- Needed: 30,000 a year of the gloss black skin for the trim strip on a server's front cover. It also holds down a blue bar.
- Datum, mm: x from the middle, y from mid-height, z from the cover's seating plane.
- Carrier beneath: top flat at z 52 to |x| 111, then straight down towards the cover (z 37 at |x| 172), ending 4 short, with 20 radius bends; y −21.1 to 3.3. Its deck is 2 thick, with eight slots 4.25 × 1.1 at |x| 14, 62, 110 and 158, y −9.
- Behind the outermost slots as little as 0.8 is free.
- Blue bar: y −19.9 to −17.1, 220 long at its lower edge, ends cut at 45°, 1.8 high. Its foot reaches up to y −13.7 and stands 0.05 proud of the carrier.
- Front limit: z 60.
- Palm load 100 N, backed by the carrier. Indoors, V-0.

Appearance leads here. ABS V0 from a polished cavity comes out gloss black without paint, and parting on the back keeps the line out of sight.

The skin is an even 2 mm and follows the carrier's ramps and crown, reaching z 54. It sits 0.15 mm inside the carrier's long edges, against overhang, and its ends run on to the cover. A 0.8 mm bevel runs round the front, except at the bar.

Eight flat pegs, 4 × 1 mm, go through the slots and are heat-staked behind the deck. At half the skin's thickness they limit sink marks, which gloss would show. The staked heads are 5.5 × 3 mm and only 0.7 mm thick, because 0.8 mm is free at the outermost slots.

A notch in the lower edge leaves 0.3 mm round the bar. Above the notch the skin covers about 3 mm of the bar's foot and presses on its 0.05 mm of height, so the bar needs no fastening of its own.

CAD program (FreeCAD, mm):

```python
"""Fascia. Gloss skin of the strip, bevelled, and notched for the bar; its pegs are half its thickness. unstaked: their spare length before staking."""

import FreeCAD as App
import Part
from FreeCAD import Vector
from math import radians, tan

length, width = 482, 43.4  # the cover's; within the rack 19 1U panel at the top of the moulding's tolerance
depth = 37
end_depth = 20
slope_run = 69
draft = 1
wall = 2
rib_draft = 0.5
strip_l, strip_top_y, bridge_z, bend_r = 344, 3.3, 52, 20
skirt, fascia_t, fascia_inset, bevel = 3.5, 2, 0.15, 0.8
bar_l = 220
bar_w = 2.8
bar_y = -19.9
bar_gap = 0.3
tab_count, tab_first, tab_pitch, tab_y, tab, tab_head, tab_head_t = 4, 14, 48, -9, (4, 1), (5.5, 3), 0.7  # each side of the middle
rise = (depth - end_depth) / slope_run
crease_x = length / 2 - slope_run


def face_z(x):
    return end_depth + rise * (length / 2 - x)


def half_width(z):
    return width / 2 - z * tan(radians(draft))


def polygon_face(corners):
    return Part.Face(Part.makePolygon(corners + corners[:1]))


def tapered(corners, height, angle):
    """A prism on a convex, anticlockwise outline that narrows away from it."""
    inset = abs(height) * tan(radians(angle))
    far = []
    for i, corner in enumerate(corners):
        before = (corner - corners[i - 1]).normalize()
        after = (corners[(i + 1) % len(corners)] - corner).normalize()
        shift = (after - before) * (inset / before.cross(after).z)
        far.append(corner + shift + Vector(0, 0, height))
    sides = [[corners[i - 1], corners[i], far[i], far[i - 1]] for i in range(len(corners))]
    return Part.Solid(Part.Shell([polygon_face(c) for c in [corners, far] + sides]))


def band(low, high):
    """A layer that follows the strip's ramps and crown; heights count from the carrier's top."""
    end, crown = length / 2, crease_x - (bridge_z - depth) / rise
    line = [(-end, end_depth), (-crown, bridge_z), (crown, bridge_z), (end, end_depth)]
    corners = [Vector(x, -2 * width, z + low) for x, z in line]
    corners += [Vector(x, -2 * width, z + high) for x, z in line[::-1]]
    layer = polygon_face(corners).extrude(Vector(0, 4 * width, 0))
    bends = [
        e for e in layer.Edges
        if e.BoundBox.YLength > width and abs(e.CenterOfMass.x) < crease_x
    ]
    return layer.makeFillet(bend_r, bends)


def strip_form(low, high, inset=0):
    """That layer within the strip's outline, whose lower side runs on from the cover's wall."""
    form_l = strip_l - 2 * inset
    form_w = strip_top_y + half_width(depth) - 2 * inset
    top_y = strip_top_y - inset
    form = tapered([
        Vector(-form_l / 2, top_y - form_w, depth),
        Vector(form_l / 2, top_y - form_w, depth),
        Vector(form_l / 2, top_y, depth),
        Vector(-form_l / 2, top_y, depth),
    ], depth, rib_draft)
    return form.common(band(low, high))


def tabs(size, low, high):
    """The fascia's row of flat pegs, between two levels of the strip."""
    places = [side * (tab_first + k * tab_pitch) for k in range(tab_count) for side in (-1, 1)]
    peg_l, peg_w = size
    peg_h = 4 * skirt
    r = peg_w / 2
    tip_r = r - peg_h * tan(radians(rib_draft))
    end_x = peg_l / 2 - r
    z_axis = Vector(0, 0, 1)
    middle = polygon_face([
        Vector(-end_x, -r, 0),
        Vector(-end_x, r, 0),
        Vector(-end_x, tip_r, -peg_h),
        Vector(-end_x, -tip_r, -peg_h),
    ]).extrude(Vector(2 * end_x, 0, 0))
    end = Part.makeCone(tip_r, r, peg_h, Vector(end_x, 0, -peg_h), z_axis, 180)
    end = end.rotated(Vector(end_x, 0, 0), z_axis, -90)
    peg = middle.multiFuse([end, end.rotated(Vector(0, 0, 0), z_axis, 180)]).removeSplitter()
    pegs = [
        peg.translated(Vector(x, tab_y, min(bridge_z, face_z(abs(x))) + fascia_t))
        for x in places
    ]
    return Part.makeCompound(pegs).common(band(low, high))


unstaked = 0

# bevel the outline of the front, not the creases across it
fascia = strip_form(0, fascia_t, fascia_inset)
front = [f for f in fascia.Faces if f.normalAt(*f.Surface.parameter(f.CenterOfMass)).z > 0.9]
outline = [
    e for f in front for e in f.Edges
    if e.BoundBox.YLength < 1 or abs(e.CenterOfMass.x) > crease_x - 1
]
fascia = fascia.makeChamfer(bevel, outline)

notch_l, notch_w = bar_l + 2 * bar_w + bar_gap, 2 * bar_w
notch_y = bar_y + bar_w + bar_gap
notch_z = bridge_z + fascia_t
notch = tapered([
    Vector(-notch_l / 2, notch_y - notch_w, notch_z),
    Vector(notch_l / 2, notch_y - notch_w, notch_z),
    Vector(notch_l / 2 - notch_w, notch_y, notch_z),
    Vector(-notch_l / 2 + notch_w, notch_y, notch_z),
], -2 * fascia_t, draft)
fascia = fascia.cut(notch).fuse(tabs(tab, -wall - unstaked, fascia_t / 2))
if not unstaked:
    fascia = fascia.fuse(tabs(tab_head, -wall - tab_head_t, -wall))

result = fascia.removeSplitter()
Part.show(result)
```
